Each end of a gas valve has a twin-ferrule joint for 10 mm tube, and this nut tightens it; 10,000 a year. Take the end face of the valve's male 5/8-20 UN thread as datum. The thread runs 7.6 mm back from it, to a narrower waist, and a Ø23.5 shoulder stands 11.9 mm back. Finger tight, the back ferrule's Ø13.5 flange ends 5.2 mm in front of the datum. From there 1¼ turns, or 1.6 mm, must drive the ferrules home while keeping the back one in line. Tube measures up to Ø10.13, fitters use a 19 mm spanner, and the stainless threads must not seize.

A 19 mm spanner and 10,000 nuts a year suit drawn hexagon bar, whose flats need no machining. The nut is 316, turned from both ends and silver plated inside, because bare stainless threads gall.

The thread is 7.9 mm long, followed by a 2 mm relief. Finger tight, the valve's end face lies 7.5 mm inside the nut. After 1¼ turns it lies 9.1 mm in, still short of the relief's end at 9.9 mm, so the nut can't bottom before the ferrules are home.

Beyond the relief a Ø13.7 nest holds the back ferrule with 0.2 mm of play, and a chamfer guides it in. The 2.4 mm wall behind it does the pushing. The Ø10.25 bore has a 0.4 mm lead-in for the tube. Overall length is 15.1 mm, which leaves 2.8 mm to the shoulder when tight.

The model, in OpenSCAD:

```openscad
// Tube nut, z from its open end towards the tube. Finger tight, the valve's end face is at z = 7.5.

$fn = 96;
eps = 0.01;

SMALL_EDGE = 0.2;
RELIEF_W = 2;  // behind the threads
RELIEF_OVER = 0.3;
END_D = 15.875;

NUT_AF = 19;
NUT_L = 15.1;
NUT_ROUND_D = 18;
NUT_COLLAR = 1;
NUT_TAIL = 3.2;
NUT_BEVEL = 25;
NUT_EDGE = 0.5;

NUT_THREAD_L = 7.9;
NUT_CORE_D = 14.6;
NUT_NEST_D = 13.7;
NUT_WALL = 2.4;
NUT_BORE = 10.25;
TUBE_LEAD = 0.4;

HEX_END = NUT_L - NUT_TAIL;
NUT_CLEAR_D = 1.2 * NUT_AF;
NUT_BEVEL_H = (NUT_CLEAR_D - NUT_AF) / 2 * tan(NUT_BEVEL);
NEST_Z = NUT_THREAD_L + RELIEF_W;

// A section of [diameter, z] corners, revolved about the z axis.
module turned(corners) {
    rotate_extrude()
        polygon([for (c = corners) [c[0] / 2, c[1]]]);
}

module body() {
    intersection() {
        translate([0, 0, -eps])
            cylinder(d = NUT_AF / cos(30), h = NUT_L + 2 * eps, $fn = 6);
        turned([
            [0, 0],
            [NUT_ROUND_D - 2 * SMALL_EDGE, 0],
            [NUT_ROUND_D, SMALL_EDGE],
            [NUT_ROUND_D, NUT_COLLAR],
            [NUT_AF, NUT_COLLAR],
            [NUT_CLEAR_D, NUT_COLLAR + NUT_BEVEL_H],
            [NUT_CLEAR_D, HEX_END - NUT_BEVEL_H],
            [NUT_AF, HEX_END],
            [NUT_ROUND_D, HEX_END],
            [NUT_ROUND_D, NUT_L - NUT_EDGE],
            [NUT_ROUND_D - 2 * NUT_EDGE, NUT_L],
            [0, NUT_L]
        ]);
    }
}

module bore() {
    turned([
        [0, -eps],
        [END_D, -eps],
        [END_D, NUT_THREAD_L],
        [END_D + RELIEF_OVER, NUT_THREAD_L],
        [END_D + RELIEF_OVER, NEST_Z],
        // The nest keeps the back ferrule in line with the tube
        [NUT_CORE_D, NEST_Z],
        [NUT_NEST_D, NEST_Z + (NUT_CORE_D - NUT_NEST_D) / 2],
        [NUT_NEST_D, NUT_L - NUT_WALL],
        [NUT_BORE, NUT_L - NUT_WALL],
        [NUT_BORE, NUT_L - TUBE_LEAD],
        [NUT_BORE + 2 * (TUBE_LEAD + eps), NUT_L + eps],
        [0, NUT_L + eps]
    ]);
}

difference() {
    body();
    bore();
}
```
